- Upright side of a sweeper robot's welded frame. It hangs from a steel deck and carries wheel and drive. The same part serves left and right.
- Datum: rear wheel axis; forward and up, in mm. Deck underside: 276 up.
- Wheel axle, 32 diameter: at 0, 0. An 8 mm steel patch is welded round it, reaching 122 up, where it is 230 wide.
- Pivot shaft, 20 diameter: 590, 50.
- A cross wall, welded on at 198, braces it sideways.
- Gearbox: output shaft, 30 diameter, at 262, 0; M10 screws at 227, 42 and 317, 0; a 16 mm release tube at 341, 76. All of it moves 14 forward to tension a chain, and it is fitted from below.
- Chain guard: M6 screws at -65, -34 and 315, -34.
- Load: 1,750 N up, 75 outboard of the plate's middle; three times that over kerbs.
- Wet, salted paths. 600 a year.

The wheel stands outboard, so it bends the plate sideways: 1,750 N × 75 mm = 131 N m. The critical line is the top of the patch, where about 230 mm of single sheet takes it. At 6 mm the section modulus is 230 × 36/6 = 1,380 mm³, which gives 95 MPa standing and 285 MPa over a kerb. That calls for S355 rather than mild steel.

Everything else is outline and holes, so it is one flat laser-cut blank, with two M6 threads added for the chain guard. A deep slot, open at the bottom edge, lets the gearbox rise into place with its shaft already fitted. The two screw slots are 11 mm high and allow 14 mm forward and 2.5 mm back; the release tube gets a slot to match.

The top edge runs 985 mm along the deck for a long weld. The lower front corner is cut away. The plate is symmetrical through its thickness, so either side takes it.

The model, in CadQuery:

```python
"""Side plate. +y is forward and +z up; z = 0 is the ground, and the rear wheel axis lies at y = 420, z = 150."""

import math
import cadquery as cq

WHEEL_D = 300
AXLE_Z = WHEEL_D / 2
REAR_Y = 420
DECK_Z, DECK_T = 431, 5  # top face of the deck
UNDER = DECK_Z - DECK_T
PLATE_T = 6
PIVOT_Y, PIVOT_Z = 1010, 200  # one shaft carries the nozzle and both broom arms
CHAIN_PITCH, CHAIN_LINKS, SPROCKETS = 12.7, 64, (30, 15)  # 08B-1


def centres(pitch, count, teeth):
    """The distance between two wheels that a closed chain or belt of so many pitches gives."""
    slack = count - sum(teeth) / 2
    return pitch / 4 * (slack + math.sqrt(slack ** 2 - 2 * ((teeth[0] - teeth[1]) / math.pi) ** 2))


DRIVE_Y = REAR_Y + centres(CHAIN_PITCH, CHAIN_LINKS, SPROCKETS)
DRIVE_BOLTS, TAKE_UP = [(DRIVE_Y - 35, AXLE_Z + 42), (DRIVE_Y + 55, AXLE_Z)], 14  # the slots take up 3% of chain wear
RELEASE = (DRIVE_Y + 79, AXLE_Z + 76)
RELEASE_D = 16
CHAIN_GUARD_Y = 545
CHAIN_GUARD_BOLTS = [(190, 116), (-190, 116)]

SIDE = cq.Plane(origin=(-PLATE_T / 2, 0, 0), xDir=(0, 1, 0), normal=(1, 0, 0))


def corner(y, z):
    return cq.selectors.NearestToPointSelector((0, y, z))


plate = (
    cq.Workplane(SIDE)
    .polyline([(135, UNDER), (1120, UNDER), (1120, 380), (1040, 165), (960, 100), (240, 100)])
    .close()
    .extrude(PLATE_T)
)
plate = plate.edges("|X").edges(corner(1120, 380) + corner(240, 100)).fillet(20)
plate = plate.edges("|X").edges(corner(1040, 165) + corner(960, 100)).fillet(30)

drive_notch = (
    cq.Workplane(SIDE)
    .moveTo(DRIVE_Y + (TAKE_UP - 1) / 2, (50 + AXLE_Z + 18) / 2)
    .rect(37 + TAKE_UP, AXLE_Z + 18 - 50)
    .extrude(PLATE_T)
    .edges("|X")
    .fillet(18)
)
# slots, to tension the chain
bolt_slots = (
    cq.Workplane(SIDE)
    .pushPoints([(y + (TAKE_UP - 2.5) / 2, z) for y, z in DRIVE_BOLTS])
    .slot2D(13.5 + TAKE_UP, 11)
    .extrude(PLATE_T)
)
release_slot = (
    cq.Workplane(SIDE)
    .pushPoints([(RELEASE[0] + (TAKE_UP - 3) / 2, RELEASE[1])])
    .slot2D(RELEASE_D + 2 + 3 + TAKE_UP, RELEASE_D + 2)
    .extrude(PLATE_T)
)
holes = (
    cq.Workplane(SIDE)
    .pushPoints([(REAR_Y, AXLE_Z)])
    .circle(32.3 / 2)
    .pushPoints([(PIVOT_Y, PIVOT_Z)])
    .circle(20.3 / 2)
    .pushPoints([(CHAIN_GUARD_Y + y, z) for y, z in CHAIN_GUARD_BOLTS])
    .circle(6 / 2)
    .extrude(PLATE_T)
)

result = plate.cut(drive_notch).cut(bolt_slots).cut(release_slot).cut(holes)
```
